- Two ball bearings, 8 x 16 x 5, carry this shaft. The lower one's upper face is the datum; the upper one begins 12.5 above it.
- The shaft turns a cleaning wheel under a window robot, at 29 rpm both ways.
- Gear: sits from 0.1 to 8.0, goes on from below. Its bore has four flats 8.32 across, with corners on a 9.92 mm circle, and needs a stop at its top.
- Wheel: square socket of 6.1, corners on 8.1, from -15.2 to -5.5. It must slip on and off by hand from below, and is held by an M3 x 8 screw, of which 5.7 reaches the shaft.
- Loads: 2 N m peak torque; 63 N sideways at the gear; up to 27 N upward from the wheel; 14 N sideways at the glass, 23 below the datum.
- Damp air with cleaner in it.
- 100,000 a year.

The damp air asks for stainless steel, and 303 cuts well enough for a part turned from bar in this number. Both journals are turned in one chucking, to 8.008 mm, for a light press in the bearings.

Between the bearings I leave a collar of 10 mm. Its two ends rest on the inner rings, so the 27 N from the wheel goes into the upper bearing without any clip. Four flats, 8.4 mm across for a press fit, are milled on the collar up to 8.0 mm, and the round that remains above them is the gear's stop.

Everything gets smaller downward: collar, journal, then a 6 mm square 9.9 mm long. So gear, bearing and wheel all go on from below. The square is the weakest section. At 2 N m it sees 2000 / (0.208 x 6³) = 45 MPa in shear, a little more with the screw hole, and the steel bears well over 100. The M3 thread is 8 mm deep, so the screw clamps before it reaches the end.

CAD program (FreeCAD, mm):

```python
"""Output shaft, built upward from its lower end at z = 0; the brief's datum lies at z = 15.2. The constants that begin with Z_ are heights over the glass."""

import math
import FreeCAD as App
import Part
from FreeCAD import Vector

WALL = 2.0
Z_BASE = 21.0
Z_FLOOR = Z_BASE + WALL
Z_GEAR = 23.7
GEAR_HUB = 7.3
BEARING_BORE = 8.0
BEARING_W = 5.0
Z_HIGH_BEARING = 35.5
Z_SHAFT, SHAFT_COLLAR_D, SHAFT_FLATS, SHAFT_SQUARE, SQUARE_LENGTH = 7.8, 10.0, 8.4, 6.0, 9.9
SHAFT_LENGTH, SHAFT_CHAMFER = Z_HIGH_BEARING + BEARING_W - Z_SHAFT, 0.4
JOURNAL_D = BEARING_BORE + 0.008  # m5
SHAFT_THREAD, SHAFT_THREAD_DEPTH, SHAFT_DRILLED = 3.0, 8.0, 10.0


def section(*corners):
    """A closed face from corners (r, z)."""
    points = [Vector(r, 0, z) for r, z in corners]
    return Part.Face(Part.makePolygon(points + points[:1]))


COLLAR_FROM, COLLAR_TO, FLATS_TO = Z_FLOOR - Z_SHAFT, Z_HIGH_BEARING - Z_SHAFT, Z_GEAR + GEAR_HUB - Z_SHAFT  # along the shaft

journal, collar, edge = JOURNAL_D / 2, SHAFT_COLLAR_D / 2, SHAFT_CHAMFER
shaft = section((0, 0), (journal - edge, 0), (journal, edge), (journal, COLLAR_FROM), (collar - edge, COLLAR_FROM), (collar, COLLAR_FROM + edge),
                (collar, COLLAR_TO), (journal, COLLAR_TO), (journal, SHAFT_LENGTH - edge), (journal - edge, SHAFT_LENGTH),
                (0, SHAFT_LENGTH)).revolve(Vector(0, 0, 0), Vector(0, 0, 1), 360)

# four flats for the gear
flat = Part.makeBox(2, SHAFT_FLATS, FLATS_TO, Vector(SHAFT_FLATS / 2, -SHAFT_FLATS / 2, 0))
for i in range(4):
    shaft = shaft.cut(flat.rotated(Vector(0, 0, 0), Vector(0, 0, 1), 90 * i))

# square for the wheel
square = Part.makeBox(SHAFT_SQUARE, SHAFT_SQUARE, SQUARE_LENGTH, Vector(-SHAFT_SQUARE / 2, -SHAFT_SQUARE / 2, 0))
shaft = shaft.cut(Part.makeCylinder(collar, SQUARE_LENGTH).cut(square))

core = (SHAFT_THREAD - 0.5) / 2
thread = section((0, 0), (SHAFT_THREAD / 2 + 0.2, 0), (SHAFT_THREAD / 2, 0.2), (SHAFT_THREAD / 2, SHAFT_THREAD_DEPTH), (core, SHAFT_THREAD_DEPTH),
                 (core, SHAFT_DRILLED), (0, SHAFT_DRILLED + core * math.tan(math.radians(20)))).revolve(Vector(0, 0, 0), Vector(0, 0, 1), 360)
shaft = shaft.cut(thread)

result = shaft.removeSplitter()
Part.show(result)
```
